This part closes the underside of a tracked classroom robot and carries its line sensor. Take the body's middle as datum, x across and y rearward.

The body above is 95 wide and 135 long, and its lower flanges lie 11.5 mm above the ground. They have M3 nuts at x ±25, y ±58. The tracks run outside x ±56.

Five optical sensors must look down through the part. Each is 5.8 × 10.2 mm; they stand 14.5 apart in a row at y −28, the middle one at x 0. Their board is held by two M3 screws at x ±21.75, y −19. The sensors reach down to 5.5 mm above the ground, and nothing may hang lower. The robot crosses mat edges, so the four body screws, which lie near the ends, must not catch. Pupils take the part off to reach the motors. Yearly need: 3,000.

A flat plate does all of this, so I laser-cut it from 1.5 mm 5052-H32, like a sheet-metal body, and anodise it. Its underside then lies 10 mm above the ground.

The four body screws sit near the ends, where a mat edge arrives first. Their holes are countersunk at 90 degrees to 5.3 mm. From a 3.4 mm hole that is 0.95 mm deep, which leaves 0.55 mm of straight hole in the sheet. The screws have a small head to match.

Each sensor gets its own window of 6.6 × 11 mm, 0.4 mm clear all round. Between windows 7.9 mm of plate remains. The two board screws have plain 3.4 mm holes. Their heads may stand out below, since the sensors hang lower still. The plate is 95 × 137 mm with corners rounded to 2 mm.

The model, in CadQuery:

```python
"""Floor."""

import cadquery as cq

SHEET = 1.5
BODY_W = 95
FLOOR_L, FLOOR_R = 137, 2
FLOOR_SCREW_X, FLOOR_SCREW_Y = 25, 58  # flush screws into clinch nuts
FLOOR_HOLE = 3.4
COUNTERSINK = 5.3
SENSORS, SENSOR_PITCH, SENSOR_Y = 5, 14.5, -28
SENSOR = (5.8, 10.2, 7)
SENSOR_PLAY = 0.8
LINE_SCREW_X = 21.75
LINE_SCREW_Y = -19


def corners(across, along, y=0):
    return [(i * across / 2, y + j * along / 2) for i in (-1, 1) for j in (-1, 1)]


def sensor_places():
    return [((k - (SENSORS - 1) / 2) * SENSOR_PITCH, SENSOR_Y) for k in range(SENSORS)]


FLOOR_SCREWS = corners(2 * FLOOR_SCREW_X, 2 * FLOOR_SCREW_Y)
LINE_SCREWS = [(side * LINE_SCREW_X, LINE_SCREW_Y) for side in (-1, 1)]

sensor_windows = (
    cq.Workplane("XY")
    .pushPoints(sensor_places())
    .rect(SENSOR[0] + SENSOR_PLAY, SENSOR[1] + SENSOR_PLAY)
    .extrude(SHEET)
    .edges("|Z")
    .fillet(0.8)
)

floor = (
    cq.Workplane("XY")
    .box(BODY_W, FLOOR_L, SHEET, centered=(True, True, False))
    .edges("|Z")
    .fillet(FLOOR_R)
    .faces(">Z")
    .workplane(origin=(0, 0, SHEET))
    .pushPoints(LINE_SCREWS)
    .hole(FLOOR_HOLE)
    .faces("<Z")
    .workplane(origin=(0, 0, 0))
    .pushPoints(FLOOR_SCREWS)
    .cskHole(FLOOR_HOLE, COUNTERSINK, 90)
    .cut(sensor_windows)
)

result = floor
```
